On top of a robot's column, this piece carries both shoulders; from the centre of the column's top face, which has M6 threads 46 mm sideways and 25 mm fore and aft round a 40 mm cable hole, the shoulder axis is 63 mm up. Each side needs an upright face 85 mm out for a bearing housing (42 mm spigot, 65 mm flange, M4 screws 24 mm fore and aft and 13 mm above and below the axis) and, on its inner side, a servo 40 mm wide that reaches 50 mm below the axis, with M3 threads 15 mm fore and aft, 22 and 40 mm below it. Cover brackets lie flat outside on M4 screws at ±22 mm, 18 mm up, and a cross beam joins the sides with M4 screws at ±35 mm, 80 mm up. An arm loads each side with 10 N m in bending and 14 N m in torque; 100 a year.

Two parallel faces and a floor make a channel, so I laser-cut it from 4 mm aluminium 5052, bend it twice with a 4 mm inside radius, and tap and countersink it afterwards. Milling it from a block would waste nearly all the metal.

It is 170 mm across, 88 mm wide and 93 mm high. Below the bearing housing's flange, the weakest place in each wall is the row of lower servo screws, where about 74 mm of width remains: 10 N m on 74 x 4²/6 = 197 mm³ is 51 MPa, against a yield of about 190 MPa. That ignores the beam, which helps.

Each wall has a 42.3 mm bore that centres the bearing housing and lets the servo's drive through. The servo screws are countersunk from outside, because the housing's flange and the cover bracket lie flat over them. The servo hangs 9 mm above the floor, so the heads of the M6 screws fit beneath it.

The model, in FreeCAD:

```python
"""Chest frame. A channel across the chest; each wall carries a pitch servo inside and its bearing housing outside."""

import FreeCAD as App
import Part
from FreeCAD import Vector

CLEARANCE = {2.5: 2.9, 3: 3.4, 4: 4.5, 5: 5.5, 6: 6.6}
SUNK_D = 6.9  # countersink for M3, ISO 10642
CASTER_H = 65
CHASSIS_T, LOWER_DECK_T, UPPER_DECK_T = 5, 3, 6
POST_L = 120
CHASSIS_TOP = CASTER_H + CHASSIS_T
LOWER_DECK_Z = CHASSIS_TOP + POST_L
LOWER_DECK_TOP = LOWER_DECK_Z + LOWER_DECK_T
UPPER_DECK_Z = LOWER_DECK_TOP + POST_L
UPPER_DECK_TOP = UPPER_DECK_Z + UPPER_DECK_T
FLANGE_T = 6
COLUMN_Z = (UPPER_DECK_TOP + FLANGE_T, 1236)
TOP_BOLTS = (46, 25)
CLEAT_SCREW_Y = 22
CHEST_CLEAT_Z = (1250, 1270)
FRAME_Z, FRAME_X, FRAME_T, FRAME_W = COLUMN_Z[1] + FLANGE_T, 81, 4, 88
BEAM_Z = 1335
BEAM_SCREW = (35, 1322)
LARGE_FACE_HOLES = [(x, y) for x in (-15, 15) for y in (22, 40)]
SHOULDER_Z = 1305
HOUSING_SCREW = (24, 13)
Y, Z = Vector(0, 1, 0), Vector(0, 0, 1)


def four(x, y):
    return [(x, y), (-x, y), (-x, -y), (x, -y)]


def peg(d, start, way, length):
    return Part.makeCylinder(d / 2, length, start, way)


def holes(d, points, z=-1, length=12):
    """Upright holes through a plate."""
    return [peg(d, Vector(x, y, z), Z, length) for x, y in points]


def cross_holes(d, points):
    """Holes along y through both legs of a bracket, at (x, z)."""
    return [peg(d, Vector(x, -200, z), Y, 400) for x, z in points]


def countersink(point, way, depth=6):
    """The hole for an M3 countersunk screw, whose head lies at the point and faces the given way."""
    r, mouth = CLEARANCE[3] / 2, SUNK_D / 2
    sink = mouth - r
    shank = Part.makeCylinder(r, depth - sink, point - way * depth, way)
    head = Part.makeCone(r, mouth + 1, sink + 1, point - way * sink, way)
    return shank.fuse(head)


def rounded_block(width, half_y, bottom, top, radius):
    """A block centred on x and y, its two lower edges along x rounded."""
    block = Part.makeBox(width, 2 * half_y, top - bottom, Vector(-width / 2, -half_y, bottom))
    edges = [e for e in block.Edges
             if abs(e.CenterOfMass.z - bottom) < 0.01 and abs(abs(e.CenterOfMass.y) - half_y) < 0.01]
    return block.makeFillet(radius, edges)


def channel(half_y, height, t, width):
    """A channel of sheet along x, bent at a radius of one thickness. half_y: to the inside of its walls."""
    outside = rounded_block(width, half_y + t, 0, height, 2 * t)
    inside = rounded_block(width + 2, half_y, t, height + 1, t)
    return outside.cut(inside)


def about(centre, points):
    return [(centre[0] + x, centre[1] + y) for x, y in points]


axis = SHOULDER_Z - FRAME_Z
frame = channel(FRAME_X, BEAM_Z - FRAME_Z, FRAME_T, FRAME_W)
frame = frame.cut(holes(CLEARANCE[6], [(y, x) for x, y in four(*TOP_BOLTS)]))
frame = frame.cut(holes(40, [(0, 0)]))
frame = frame.cut(cross_holes(42.3, [(0, axis)]))
frame = frame.cut(cross_holes(4, about((0, axis), four(*HOUSING_SCREW))
                              + [(s * CLEAT_SCREW_Y, sum(CHEST_CLEAT_Z) / 2 - FRAME_Z) for s in (1, -1)]))
frame = frame.cut(cross_holes(CLEARANCE[4], [(s * BEAM_SCREW[0], BEAM_SCREW[1] - FRAME_Z) for s in (1, -1)]))
frame = frame.cut([countersink(Vector(x, s * (FRAME_X + FRAME_T), axis - y), Y * s)
                   for x, y in LARGE_FACE_HOLES for s in (1, -1)])

result = frame.removeSplitter()
Part.show(result)
```
